At each of a spraying drone's four corners, a folding arm swings on an upright 12 mm pin (head and end washer 18 mm across, 64 mm apart), which this piece holds to the frame; 1,600 a year, out in rain and mist. From the pin's axis at mid-height, "fore" being toward the frame's nearer end: the frame's flat side lies 31 mm inboard, with M6 bolts 9 and 43 mm fore and 18 mm up and down, each in a 7.9 mm dowel that stands out 1.5 mm; the arm's root is 52 mm high over its thrust flanges, must stop 17 mm inboard, 26 mm fore and 18 mm up and down when open, and folds 126° back; a latch eye, 7 mm thick, pulls 1.2 kN on a 6 mm pin 13 mm inboard and 50 mm fore; three leads enter the frame through an 18 mm seal 16 mm fore. The rotor lifts 274 N, 708 mm from the pin.

The rotor bends the hinge by 274 × 0.708 = 194 N m, which the pin passes on as a couple. Two cheeks, 8 mm thick and 52 mm apart, hold it. With their bearing faces 58 mm between centres, each takes 3.3 kN, or 46 MPa on 12 × 6 mm. Milled 7075-T6 carries that with room for fatigue, and needs no casting pattern.

The foot is 10 mm thick. Bolt heads sink 6 mm into it, so they stay flush and clear of the arm, and 8 mm recesses behind them take the dowels. Two lugs, 7.2 mm apart, hold the latch eye. Two M6 threads at the stop's position take hexagon screws, whose 4 mm heads meet the arm and can be replaced when worn.

Everything is symmetrical about mid-height, so the same piece turns over to fit all four corners. Pockets 2.5 mm deep lighten the cheeks.

CAD program (FreeCAD, mm):

```python
"""Hinge bracket."""

import math
import FreeCAD as App
import Part
from FreeCAD import Vector

RAIL_X = 154
RAIL_W = 40
RAIL_OUT = RAIL_X + RAIL_W / 2
CROSS_Y = 269
PORT_Y = 17
PORT_Z = 18
CABLE_Y = 259
DOWEL_D = 8
DOWEL_L = 1.5
PIVOT_X, PIVOT_Y, PIN_D = 205, 243, 12
ARM_SWEEP = 36
FOOT_X, BASE_X, BASE_Y = RAIL_OUT - PIVOT_X, -21, (-57, 19)
CHEEK_IN, CHEEK_OUT, CHEEK_POCKET, PIN_SEAT, PIN_SEAT_D = 26, 34, 2.5, 2, 19
CHEEK = [(FOOT_X, BASE_Y[1]), (BASE_X, BASE_Y[1]), (6, 13.5, 14), (57, -19, 4), (52, -34, 6), (20, -43, 10), (BASE_X, -33, 4.5), (BASE_X, -42), (FOOT_X, -42)]
CHEEK_POCKETS = [[(13, 5, 2.5), (53, -20.5, 2.5), (51, -28, 2.5), (13, -9.5, 2.5)], [(-19, -13, 2.5), (12, -13, 2.5), (46, -31, 2.5), (20, -39, 6), (-19, -29, 2.5)]]
HINGE_BOLTS = [(PIVOT_Y - CROSS_Y + y, z) for y in (-PORT_Y, PORT_Y) for z in (-PORT_Z, PORT_Z)]
BOLT_SEAT = 4
GLAND_D = 18
STOP_D = 6
STOPS = [(-26, -18), (-26, 18)]
LINK_X = 19
LINK_Y = -48.5
LINK_D = 6
CLEVIS_R = 7
CLEVIS_Z = (3.6, 10)
DOWN = (0, 0, -1)


def turned(x, y, angle):
    a = math.radians(angle)
    return x * math.cos(a) - y * math.sin(a), x * math.sin(a) + y * math.cos(a)


def outline(points, z):
    """A face at height z through corners (x, y) or (x, y, radius)."""
    corners = [Vector(p[0], p[1], z) for p in points]
    bends = []
    for i, (corner, p) in enumerate(zip(corners, points)):
        if len(p) > 2:
            a = (corners[i - 1] - corner).normalize()
            b = (corners[(i + 1) % len(corners)] - corner).normalize()
            half = a.getAngle(b) / 2
            trim = p[2] / math.tan(half)
            middle = corner + (a + b).normalize() * (p[2] / math.sin(half) - p[2])
            bends.append((corner + a * trim, middle, corner + b * trim))
        else:
            bends.append((corner,))
    edges = []
    for i, bend in enumerate(bends):
        edges.append(Part.LineSegment(bends[i - 1][-1], bend[0]).toShape())
        if len(bend) > 1:
            edges.append(Part.Arc(*bend).toShape())
    return Part.Face(Part.Wire(edges))


def drill(points, way, d, depth):
    return [Part.makeCylinder(d / 2, depth, Vector(*p), Vector(*way)) for p in points]


def lead_in(points, way, d, size=0.5):
    return [Part.makeCone(d / 2 + size, d / 2 - 0.2, size + 0.2, Vector(*p), Vector(*way)) for p in points]


link = turned(LINK_X, LINK_Y, -ARM_SWEEP)
nose, inner = link[0] + CLEVIS_R, link[1] + CLEVIS_R
clevis = [(BASE_X - 1, BASE_Y[0]), (nose, BASE_Y[0], CLEVIS_R), (nose, inner), (BASE_X - 1, inner)]

base = Part.makeBox(BASE_X - FOOT_X, BASE_Y[1] - BASE_Y[0], 2 * CHEEK_OUT, Vector(FOOT_X, BASE_Y[0], -CHEEK_OUT))
walls = []
cuts = []
for way in (-1, 1):
    walls.append(outline(CHEEK, way * CHEEK_IN).extrude(Vector(0, 0, way * (CHEEK_OUT - CHEEK_IN))))
    walls.append(outline(clevis, way * CLEVIS_Z[0]).extrude(Vector(0, 0, way * (CLEVIS_Z[1] - CLEVIS_Z[0]))))
    for pocket in CHEEK_POCKETS:
        cuts.append(outline(pocket, way * CHEEK_OUT).extrude(Vector(0, 0, -way * CHEEK_POCKET)))
    cuts += drill([(0, 0, way * CHEEK_OUT)], (0, 0, -way), PIN_SEAT_D, PIN_SEAT)
    cuts += lead_in([(0, 0, way * (CHEEK_OUT - PIN_SEAT))], (0, 0, -way), PIN_D)
cuts += drill([(0, 0, CHEEK_OUT)], DOWN, PIN_D, 2 * CHEEK_OUT)
cuts += drill([(*link, CLEVIS_Z[1])], DOWN, LINK_D, 2 * CLEVIS_Z[1])
cuts += drill([(BASE_X, y, z) for y, z in HINGE_BOLTS], (-1, 0, 0), 6.6, BASE_X - FOOT_X)
cuts += drill([(BASE_X, y, z) for y, z in HINGE_BOLTS], (-1, 0, 0), 11, BASE_X - FOOT_X - BOLT_SEAT)
cuts += drill([(FOOT_X, y, z) for y, z in HINGE_BOLTS], (1, 0, 0), DOWEL_D, DOWEL_L + 0.2)
cuts += drill([(BASE_X, PIVOT_Y - CABLE_Y, 0)], (-1, 0, 0), GLAND_D, BASE_X - FOOT_X)
cuts += drill([(BASE_X, y, z) for y, z in STOPS], (-1, 0, 0), STOP_D, BASE_X - FOOT_X)

bracket = base.multiFuse(walls).removeSplitter()
for tool in cuts:
    bracket = bracket.cut(tool)

result = bracket.removeSplitter()
Part.show(result)
```
